A robot's shoulder joint measures torque with a spoked metal ring, and gear grease would get through its windows to the electronics. Close them.

The ring's gear side has a flat recess, 1 mm deep, between a hub 52 mm across and a rim step 111 mm across. In its floor are four windows between diameters 58 and 104, parted by spokes 12 mm wide. Each spoke has a 5.5 mm hole right through it, 36.5 mm from the axis, which must be closed too. A bearing ring that doesn't turn with them ends level with the recess's mouth. At the full 176 N·m the hub twists against the rim by less than 1 milliradian, and your part mustn't disturb that reading. Expect warm grease on one face and hardly any pressure. We use 1,600 a year.

Anything stiff across the windows would carry torque past the spokes, so the cover is a thin rubber sheet. NBR stands up to grease.

At 0.5 mm thick it fills half the recess and leaves 0.5 mm to the bearing ring that stays still. With a shear modulus near 1 MPa, the free ring of rubber resists with about 7.7 N·m per radian. One milliradian then costs under 0.01 N·m out of 176.

One flat ring covers all four windows and the spokes' four holes, which is simpler than eight patches. It is die cut from 52.6 to 110.4 mm in diameter, 0.3 mm clear of hub and step, so it lies flat. That leaves 2.7 mm of bonding land inside the windows and 3.2 mm outside them, besides the spokes. Glue alone holds it, since there is hardly any pressure and no height for screw heads.

The part in OpenSCAD (millimetres):

```openscad
// Grease diaphragm 32.

$fn = 192;

relief_r = 55.5;  // what the robot's first five joints share
boss_r = 26;
DIAPHRAGM_T = 0.5;
eps = 0.01;

difference() {
    cylinder(r = relief_r - 0.3, h = DIAPHRAGM_T);
    translate([0, 0, -eps])
        cylinder(r = boss_r + 0.3, h = DIAPHRAGM_T + 2 * eps);
}
```
